At the front and rear of each crawler a plate bridges the rubber belt and joins an inner and an outer bar, both 12.7 mm thick; 80 a year, in splashing cement paste. In mm from the robot's centre plane (x) and the floor (y), the bars' M6 threads are at x 295.3 and 587.7, y 201 and 227, and the belt passes beneath from x 312 to 512, no higher than y 152. The plate also carries a lifting eye at x 572, with M6 screws at x 556.4 and 587.7, y 227, that pulls up with 350 N; a fender's posts, by M6 from above at x 316 and 475, on a seat at y 238; and a belt scraper, by M5 at x 362, 412 and 462, y 224.

I use one plate for all four places, with every fixing on it, though only the rear ones carry a scraper. It is 12.7 mm 6061-T6, laser-cut, then drilled and tapped in a jig. That thickness lets the fender's M6 threads go 16 mm down into the top edge. Wet cement paste, at a pH of 12 to 13, eats bare aluminium, so once tapped and deburred the plate gets an epoxy powder coat, about 0.08 mm thick, with only the threads masked. The bars' seats are coated too: the bars lie on one face at two of the places and on the other face at the other two, so masked seats would take two versions of the plate or leave bare metal in the splash. The coat can settle a little under the screws, so they go in with threadlocker. The scraper's and the eye's threads go right through the plate, and their screws end 3 to 4 mm short of its far face, so I have those ends filled with sealant. On the front plates M5 x 12 set screws, put in with sealant, close the scraper's threads.

The plate is 305 mm long and 48 mm high, from y 190 to 238, so it matches the bars' screws with 11 mm above and below. Over the belt the underside is arched by 17 mm. That leaves 55 mm above the belt in the middle, where paste builds up, and 31 mm of metal.

For strength I take the worst case, in which the inner bar alone holds the plate and the eye pulls at x 572. The bending stress is about 31 MPa at the fender's inner thread and 29 MPa beside the arch's crown. The scraper's holes lie close to the middle of the section there, and cost little.

CAD program (build123d, mm):

```python
"""Cross plate. Arched over the belt; x is measured from the robot's middle, y from the floor.
Epoxy powder coated all over, with only its threads masked; the coat isn't drawn."""

from build123d import *

PLATE = 6.35
BAR = 12.7
PITCH = {3: 0.5, 4: 0.7, 5: 0.8, 6: 1, 8: 1.25, 10: 1.5, 12: 1.75, 16: 2, 20: 2.5}
CLEAR = {3: 3.4, 4: 4.5, 5: 5.5, 6: 6.6, 8: 9, 10: 11, 12: 13}
TRACK_X = 412
BELT_W = 200
SPAN = 208  # between the side plates
PLATE_OUT = SPAN / 2 + PLATE
WING_X = 594
WING_Z = 214
WING_H = 48
WING_ARCH = 17
WING_IN = TRACK_X - PLATE_OUT - BAR
WING_TOP = WING_Z + WING_H / 2
WING_SCREWS = (-13, 13)
EYE_D = 44
EYE_SCREW = EYE_D / 2 - BAR / 2
FENDER_X = 395.5
BRIDGE_W = 179
BRIDGE_POST = 20
BRIDGE_SCREW = (BRIDGE_W - BRIDGE_POST) / 2
SCRAPER_Z = 224
SCRAPER_SCREWS = (-50, 0, 50)
UP = (0, 0, 1)
FORE = (0, 1, 0)


def on(point, way=UP, across=None):
    """A frame at a point, with its z along way."""
    return Location(Plane(origin=point, x_dir=across, z_dir=way))


def turned(*outline, axis=None, mode=Mode.ADD):
    """Revolves an outline of (diameter, z); a third number is a chamfer on that corner."""
    corners = [Vector(p[0] / 2, p[1]) for p in outline]
    points = []
    for k, (corner, given) in enumerate(zip(corners, outline)):
        neighbours = corners[k - 1], corners[(k + 1) % len(corners)]
        points += [corner + (other - corner).normalized() * given[2] for other in neighbours] if len(given) > 2 else [corner]
    with BuildPart() as body:
        with BuildSketch(Plane.XZ):
            Polygon(*points, align=None)
        revolve(axis=Axis.Z)
    with Locations(*(axis or [Location()])):
        add(body.part, mode=mode)


def tap(d, depth, frames):
    """Blind threads: the tap drill goes three pitches deeper."""
    core, end = round(d - PITCH[d] + 0.01, 1), depth + 3 * PITCH[d]
    turned((0, 0), (d, 0), (d, -depth), (core, -depth), (core, -end), (0, -end - 0.3 * core), axis=frames, mode=Mode.SUBTRACT)


def pierce(d, points):
    """Round holes in the sketch that is being drawn."""
    with Locations(*points):
        Circle(d / 2, mode=Mode.SUBTRACT)


under = WING_Z - WING_H / 2
feet = TRACK_X - BELT_W / 2, TRACK_X + BELT_W / 2 + 20
with BuildPart() as plate:
    with BuildSketch():
        with BuildLine():
            Polyline((feet[1], under), (WING_X, under), (WING_X, WING_TOP), (WING_IN, WING_TOP), (WING_IN, under), (feet[0], under))
            ThreePointArc((feet[0], under), (sum(feet) / 2, under + WING_ARCH), (feet[1], under))
        make_face()
        pierce(CLEAR[6], [(x, WING_Z + z) for x in (WING_IN + BAR / 2, WING_X - BAR / 2) for z in WING_SCREWS])
        pierce(6, [(WING_X - EYE_D / 2 - EYE_SCREW, WING_Z + WING_SCREWS[1])])
        pierce(5, [(TRACK_X + x, SCRAPER_Z) for x in SCRAPER_SCREWS])
    extrude(amount=BAR / 2, both=True)
    tap(6, 16, [on((FENDER_X + s * BRIDGE_SCREW, WING_TOP, 0), FORE) for s in (-1, 1)])

result = plate.part
```
